A robot's upper arm is two identical plates, front and rear, between a shoulder servo and an elbow servo turned a quarter round. Design the plate; 24 a year.

Datum: shoulder roll axis; y up the arm, z outward from the shoulder servo's flange.
- Shoulder servo: M2.5 threads at (±15, 4), (±15, −13), (±15, −30) and (±8.5, −36). Cover and horn stand proud within x = ±12, above y = −33.
- Elbow servo: axis at y = −110, top at y = −71, flank at z = 3. Side faces at x = ±14.8 with M2.5 threads at y = −80 and −97, z = 0.2; raised covers start at z = −2.8.
- Its plug, 10 × 11.6 mm, is fitted through the plate at y = −88.5.
- Behind the elbow the forearm reaches up to y = −108.
- The elbow's 2.8 N m pushes or pulls each plate with 90 N.

The elbow servo is wider here than the shoulder servo, and its threads face sideways. So the plate steps outward and ends in two wings that clasp the elbow servo. I fold it from 1.5 mm 5052-H32, as there are four in every robot and they hang far out.

The step is 4.5 mm: 3 mm to the flank plus the wings' 1.5 mm bend radius. Two gentle 13° bends spread it over 20 mm. The 90 N, 4.5 mm out of line below the slope, bends the plate most there: the notches above the wings leave 24.8 mm of width, and the stress is about 46 MPa, direct pull included. At the middle of the slope's 13 mm hole 19.6 mm of width is left, but the force is only 2.25 mm out of line, and the stress is about 31 MPa.

At the top, the plate is open round the cover and horn. The wings are 29.8 mm apart inside, 0.1 mm of play on each side, and stop 0.3 mm short of the covers. A window of 11 × 12.6 mm passes the plug. The plate ends at y = −102, 6 mm above the forearm.

The part in build123d (millimetres):

```python
"""Arm plate. On the roll servo's flange, stepping out to pass the elbow servo, which its two wings hold."""

import math
from types import SimpleNamespace
from build123d import *

SHEET, THIN, FOREARM_T, HIP_PLATE_T = 2, 1.5, 3, 4
BEND_R = {SHEET: SHEET, THIN: THIN, FOREARM_T: 4, HIP_PLATE_T: 5}  # inside radius by thickness: thick 5052-H32 takes a wider bend
CLEAR = {2: 2.2, 2.5: 2.7, 3: 3.2}
FIT = 0.1
SMALL = SimpleNamespace(
    name="Small", half=17.8, head=11.8, tail=38.8, cover=12, cover_end=33, core=12, neck=12, core_end=32,
    flange=14.8, lip=2.8, case=17.75, seat=16.5, fork=20.5, row=15, rows=(4, -13, -30), end=(8.5, -36),
    horn=22, circle=16, screw=2, boss=8.4, boss_h=0, socket=-21.5, socket_z=0, label=(14, 6, -24),
    bearing=(6, 10, 3), rings=(7.3, 8.7), ring_z=1.5, idler_phase=45, idler_hole=8.6, idler_screw=12,
    rated=1.3, peak=2.8, speed=360, amps=(0.7, 1.5))
COVER_GAP = 0.3
PLUG_L = 11.6
PLUG_W = 10
UPPER_ARM = 110
ARM_JOG_AT, ARM_JOG, ARM_PLATE_END = 40, 13, UPPER_ARM - 8
ARM_FACE = SMALL.half + THIN


def outline(*corners, mode=Mode.ADD):
    """A sketch face through corners (x, y) or (x, y, radius)."""
    face = Face(Wire.make_polygon([c[:2] for c in corners]))
    for x, y, r in (c for c in corners if len(c) == 3):
        face = face.fillet_2d(r, [face.vertices().sort_by_distance((x, y, 0))[0]])
    add(face, mode=mode)


def both(*corners):
    """The corners of a right half, then those of its mirror image."""
    return [*corners, *[(-c[0], *c[1:]) for c in reversed(corners)]]


def holes(points, d):
    with Locations(*points):
        Circle(d / 2, mode=Mode.SUBTRACT)


def fold(wall, at, way, length, angle, t, y0=0):
    """Bends a wall along an edge, toward the wall's +z if the angle is positive.
    at: the edge's middle; way: the direction in which the sheet leaves. Gives the plane of the next wall, on which the bend ends at y = y0."""
    out = wall.x_dir * way[0] + wall.y_dir * way[1]
    along, foot = out.cross(wall.z_dir), wall.from_local_coords((*at, 0))
    axis = Axis(foot + wall.z_dir * (BEND_R[t] + t if angle > 0 else -BEND_R[t]), along * math.copysign(1, angle))
    add(Solid.revolve(Face.make_rect(length, t, Plane(foot + wall.z_dir * t / 2, along, out)), abs(angle), axis))
    origin, normal = Vector(Vertex(foot - out * y0).rotate(axis, abs(angle))), wall.z_dir.rotate(Axis((0, 0, 0), axis.direction), abs(angle))
    return Plane(origin, along, normal)


def jog(offset, angle, t):
    """The flat between two opposite bends that set a wall over by offset, and how far the whole step runs."""
    a = math.radians(angle)
    flat = (offset - 3 * t * (1 - math.cos(a))) / math.sin(a)
    return flat, 3 * t * math.sin(a) + flat * math.cos(a)


def flange_points(servo, rows=(0, 1, 2), end=False, sides=(-1, 1)):
    """The servo's M2.5 flange nuts: those of some rows along its sides, and the two at its tail."""
    return [(s * servo.row, servo.rows[k]) for k in rows for s in sides] + [(s * servo.end[0], servo.end[1]) for s in (-1, 1) if end]


def cover_window(servo, to=None, x=0, y=0, way=1):
    """Clears the servo's raised cover and its horn; way: the side on which the servo's head lies."""
    half, head = servo.cover + COVER_GAP, to or servo.head + 0.5
    corners = both((half, -servo.cover_end - COVER_GAP, 3), (half, head, 3))
    outline(*[(x + a, y + way * b, r) for a, b, r in corners], mode=Mode.SUBTRACT)


t, s = THIN, SMALL
half, web = s.flange + t, s.flange + FIT - t
flat, run = jog(ARM_FACE - s.flange, ARM_JOG, t)
top, wing = ARM_JOG_AT + run, ARM_JOG_AT + run + 5
with BuildPart() as plate:
    with BuildSketch():
        outline(*both((half, -ARM_JOG_AT), (s.half + 0.2, s.rows[2] - 4, 3), (s.half + 0.2, s.rows[0] + 3, 2)))
        cover_window(s, to=20)
        holes(flange_points(s, end=True), CLEAR[2.5])
    extrude(amount=t)
    slope = fold(Plane.XY, (0, -ARM_JOG_AT), (0, -1), 2 * half, ARM_JOG, t)
    with BuildSketch(slope):
        outline(*both((half, 0), (half, flat)))
        holes([(0, flat / 2)], 13)
    extrude(amount=t)
    face = fold(slope, (0, flat), (0, 1), 2 * half, -ARM_JOG, t, top)
    with BuildSketch(face):
        outline(*both((half, top), (half, wing - 2), (web - 1, wing - 2, 0.9), (web - 1, wing, 0.9), (web, wing), (web, ARM_PLATE_END)))
        holes([(0, 73)], 13)
        with Locations((0, UPPER_ARM + s.socket)):  # window for the elbow's plug
            RectangleRounded(PLUG_W + 1, PLUG_L + 1, 1, mode=Mode.SUBTRACT)
    extrude(amount=t)
    length, middle = ARM_PLATE_END - wing, (ARM_PLATE_END + wing) / 2
    for k in (1, -1):
        with BuildSketch(fold(face, (k * web, middle), (k, 0), length, -90, t, -s.half)):
            outline(*both((length / 2, -s.half), (length / 2, -s.cover - COVER_GAP, 1.5)))
            holes([(k * (middle - UPPER_ARM - y), -s.row) for y in s.rows[1:]], CLEAR[2.5])
        extrude(amount=t)

result = plate.part
```
